A toothed belt behind a robot's elbow plate has to be covered against dust and stray cables. The datum is the reducer's axis and the plate's rear rim, x toward the motor and y up. The rim is 196 mm across and 18 mm wide. It is open toward the motor between y = -55 and 55, and below y = -55 the plate is solid, level with the rim. M4 screws on a 178 mm circle can be used at -45°, 50°, 130° and 200°. The motor's pulley lies at x = 150 mm, is 52 mm across and moves 2 mm either way to tension the belt. There the plate's face is 24 mm ahead of the rim, with screw tips standing out 1 mm. Both shafts end level with the rim. The elbow's web rises behind the plate to y = -38, from x = -36 to 30. The cover carries no load; 50 are made yearly.

The rim already surrounds the reducer's pulley on all sides but the motor's, so there a flat lid is enough. Only that opening and the motor's pulley need a wall of their own. I mill both as one piece from 6061 plate, in one set-up from the open side; at 50 a year that needs no tool.

The lid is 4 mm thick. It follows the 98 mm radius of the rim and runs out to a 34 mm radius round the motor's pulley. The skirt there is 3 mm thick, which leaves 3 mm beside the pulley at the end of its travel. It is 22 mm deep and so stops 2 mm short of the plate, just over the screw tips.

As the shafts end level with the rim, a recess 2 mm deep and 52 mm wide runs along the inside. A slot 72 mm wide lets the lid stand astride the web, with 2 mm over its crest and 3 mm at each side. Four M4 screws hold it.

Left bare, the gaps under the skirt and round the web, and 2.5 mm between the skirt's ends and the rim's, stop cables but let dust in. So a soft foam strip 4 mm thick is glued along the skirt's front edge, its two ends, the rim's two ends and the slot. It is squeezed to 2 mm on the plate, 1 mm on the screw tips and 2 to 3 mm round the web, but to about 1 mm at the web's two upper corners, where the slot is rounded. The model shows the milled guard alone, without the strip.

Two of the pockets that hold the motor's nuts run under the skirt, and at 5.5 mm deep they would let dust pass below the strip. Once the belt is tensioned, a bit of the same strip is pressed in on either side of each of these two nuts. That leaves 3.5 mm up to the skirt, which the 4 mm on its edge fills.

The part in CadQuery (millimetres):

```python
"""Belt guard: a lid on the plate's rim, and a skirt round the motor's pulley. The rim lies at z = -40, and z points ahead, into the plate."""

import math

import cadquery as cq

J4_RISE, J4_SIDE = 270, 60
CLEARANCE = {3: 3.4, 4: 4.5, 5: 5.5, 6: 6.6, 8: 9, 10: 11}
BELT_PITCH = 5
J4_BELT = 450
PULLEY_TEETH = 30
PULLEY_FLANGE = 52
J4_CENTRES = (J4_BELT - PULLEY_TEETH * BELT_PITCH) / 2
RING_BACK = 96
ELBOW_WEB_Y = 30
PLATE_FRONT = -168
PLATE_BACK = -128
PLATE_R = 98
PLATE_RIM = 18
CREST_Z = 232
BELT_TAKE_UP, PLATE_WAIST = 2, 22
GUARD_T, GUARD_WALL, GUARD_R, GUARD_SKIRT = 4, 3, 34, 22  # the skirt ends over the tips of the motor's screws; a foam strip on its edge fills the gap to the plate
GUARD_START, GUARD_FOOT, GUARD_GAP, GUARD_ANGLES = 82.5, 70, 2, (-45, 50, 130, 200)


def polar(pcd, angles):
    return [(pcd / 2 * math.cos(math.radians(angle)), pcd / 2 * math.sin(math.radians(angle))) for angle in angles]


GUARD_HOLES = polar(2 * PLATE_R - PLATE_RIM, GUARD_ANGLES)

back, crest = PLATE_FRONT - PLATE_BACK, CREST_Z - J4_RISE


def outline():
    """The plate's round and the motor's arm, with a rounded waist between them."""
    waist_y = GUARD_R + PLATE_WAIST
    waist_x = math.sqrt((PLATE_R + PLATE_WAIST) ** 2 - waist_y**2)
    share = PLATE_R / (PLATE_R + PLATE_WAIST)
    x, y = share * waist_x, share * waist_y
    return (
        cq.Workplane("XY", origin=(0, 0, back))
        .moveTo(x, y)
        .threePointArc((-PLATE_R, 0), (x, -y))
        .tangentArcPoint((waist_x, -GUARD_R), relative=False)
        .lineTo(J4_CENTRES, -GUARD_R)
        .threePointArc((J4_CENTRES + GUARD_R, 0), (J4_CENTRES, GUARD_R))
        .lineTo(waist_x, GUARD_R)
        .tangentArcPoint((x, y), relative=False)
        .close()
    )


# it stands astride the elbow's web
notch = (
    cq.Workplane("XY", origin=(0, 0, back))
    .moveTo(J4_SIDE - (ELBOW_WEB_Y + RING_BACK) / 2, crest + GUARD_GAP - PLATE_R / 2)
    .rect(RING_BACK - ELBOW_WEB_Y + 3 * GUARD_GAP, PLATE_R)
    .extrude(-GUARD_T)
    .edges("|Z")
    .fillet(6.5)
)

lid = (
    outline()
    .extrude(-GUARD_T)
    .moveTo(0, -GUARD_FOOT - PLATE_R / 2)
    .rect(2 * PLATE_R, PLATE_R)
    .cutBlind(-GUARD_T)
    # clear of hubs and shaft ends
    .moveTo(J4_CENTRES / 2, 0)
    .slot2D(J4_CENTRES + 2 * BELT_TAKE_UP + PULLEY_FLANGE, PULLEY_FLANGE)
    .cutBlind(-GUARD_GAP)
    .pushPoints(GUARD_HOLES)
    .circle(CLEARANCE[4] / 2)
    .cutBlind(-GUARD_T)
    .cut(notch)
)

skirt = (
    outline()
    .extrude(GUARD_SKIRT)
    .cut(outline().offset2D(-GUARD_WALL).extrude(GUARD_SKIRT))
    .intersect(
        cq.Workplane("XY", origin=(GUARD_START, 0, back))
        .box(J4_CENTRES, 2 * PLATE_R, GUARD_SKIRT, centered=(False, True, False))
    )
)

result = lid.union(skirt)
```
